Two wheels carry the rear of a vacuum floor nozzle over hard floors and carpet, in dust and hair, so 600,000 are needed a year. Each turns on a fixed 5 mm steel pin between two plastic cheeks 23.1 mm apart, centred between them, and wears a soft tyre 12 mm wide and 2.2 mm thick that brings it to 40 mm across. When someone steps on the nozzle, a wheel may take 50 N.

A plain bearing on a steel pin, at low speed and light load, needs no bush. Polypropylene runs on steel without grease, and a TPE tyre can be moulded straight over it.

The hub is 22.4 mm long. It fills the space between the cheeks with about 0.35 mm to spare at each end, so the wheel stays centred without spacers. The bore is 5.2 mm in the middle and opens slightly to both ends, because the two mould halves part in the wheel's middle plane.

A single web, 2.2 mm thick, joins hub and rim. The rim is 35.6 mm across, 12 mm wide and about 2 mm thick, so all sections are much alike and the wheel cools round. Small fillets ease the web into hub and rim. The gate lies on the rim, where the tyre covers it.

The part in CadQuery (millimetres):

```python
"""Wheel."""

import cadquery as cq

PIN_PLAY = 0.2  # of the pins in their holes
WHEEL_D = 40
WHEEL_W = 12
HUB_W = 22.4
TYRE_T = 2.2
PIN_D = 5

bore, rim = (PIN_D + PIN_PLAY) / 2, WHEEL_D / 2 - TYRE_T
hub, tread = HUB_W / 2, WHEEL_W / 2
half = [(bore + 0.12, hub), (bore + 2, hub), (bore + 2.2, 1.1), (rim - 2.1, 1.1), (rim - 1.9, tread), (rim - 0.3, tread)]

section = (
    cq.Sketch()
    .polygon([(bore, 0), *half, (rim, 0), *((r, -z) for r, z in half[::-1]), (bore, 0)])
    .vertices(cq.selectors.BoxSelector((bore + 1, -2, -1), (rim - 1, 2, 1)))
    .fillet(0.8)
)
wheel = cq.Workplane("XZ").placeSketch(section).revolve(360, (0, 0, 0), (0, 1, 0))

result = wheel
```
